How do we pin the thumb end of a syringe plunger to a 2 mm steel shaft? Two identical pieces should do it, in a digger kit that children build with a screwdriver.

Zero is the shaft, x pointing away from the syringe. The plunger's thumb disc is 13 mm in diameter and 1.3 mm thick, centred at x = -9.5. Behind it, toward the syringe, run four ribs in a cross, 1 mm thick and 8.4 mm across. With the rod fully in, the syringe's holder comes to x = -17. The pair has 17 mm of width along the shaft.

The rod pushes with up to 9.2 N and pulls with up to 7 N, shared by the pair. The kit's screw is 2.3 x 6 mm with a flat end; the neighbours on the shaft are 2.5 mm plywood. 80,000 a year.

The two plates lie on either side of one rib. The disc passes through a slot of 1.6 x 13.4 mm in both, and the crossing rib through a 1.4 mm slit that is open at the rear. That gives a T: a head 16.5 mm wide round the disc, and a 7.5 mm stem to the shaft's 2.3 mm hole. It ends at x = -13.5, clear of the syringe's holder.

A push goes from the disc into the slot's front edge and on to the shaft. One screw at x = -5.5 only keeps the plates together. It cuts its thread in 1.8 mm holes, and its flat end leaves no point outside.

The weak place is in pulling. The disc then hangs on two hooks per plate, each on a leg 1.55 mm wide. Taking 1.75 N at the middle of a hook, 3.8 mm from the leg's centre, I get about 7 MPa, which 2.5 mm plywood can take. Laser cutting handles the narrow slots without tooling.

CAD program (FreeCAD, mm):

```python
"""Clevis plate."""

import FreeCAD as App
import Part
from FreeCAD import Vector

PLY = 2.5  # basswood model plywood; set to each batch's measured thickness
SLIT_W = 1.8
PIVOT_D = 2.3
CLEVIS_W, CLEVIS_L, CLEVIS_HEAD, CLEVIS_R = 16.5, 13.5, 9, 2.5
STEM_W, STEM_END, STEM_R, STEM_ROOT_R = 7.5, 4, 2, 0.8
DISC_AT, DISC_SLOT, RIB_SLIT = 9.5, (1.6, 13.4), 1.4
CLEVIS_SCREW_AT = 5.5


def corners(shape, *points):
    """The shape's upright edges at these points."""
    return [min(shape.Edges, key=lambda e: e.CenterOfMass.distanceToPoint(Vector(*at, 0))) for at in points]


def block(x_min, length, width):
    """A box of the ply's thickness, centred on y and z."""
    return Part.makeBox(length, width, PLY, Vector(x_min, -width / 2, -PLY / 2))


def rounded_block(x_min, length, width, radius):
    """A block with its four upright edges rounded."""
    box = block(x_min, length, width)
    points = [(x, y) for x in (x_min, x_min + length) for y in (-width / 2, width / 2)]
    return box.makeFillet(radius, corners(box, *points))


def hole(x, diameter):
    """A cylinder through the ply, on the centre line."""
    return Part.makeCylinder(diameter / 2, PLY, Vector(x, 0, -PLY / 2))


shoulder = CLEVIS_HEAD - CLEVIS_L
head = rounded_block(-CLEVIS_L, CLEVIS_HEAD, CLEVIS_W, CLEVIS_R)
stem = rounded_block(-DISC_AT, STEM_END + DISC_AT, STEM_W, STEM_R)
plate = head.fuse(stem).removeSplitter()
plate = plate.makeFillet(STEM_ROOT_R, corners(plate, (shoulder, STEM_W / 2), (shoulder, -STEM_W / 2)))

plate = plate.cut(block(-DISC_AT - DISC_SLOT[0] / 2, *DISC_SLOT))
plate = plate.cut(block(-DISC_AT - CLEVIS_L, CLEVIS_L, RIB_SLIT))
plate = plate.cut(hole(0, PIVOT_D))
plate = plate.cut(hole(-CLEVIS_SCREW_AT, SLIT_W))

result = plate.removeSplitter()
Part.show(result)
```
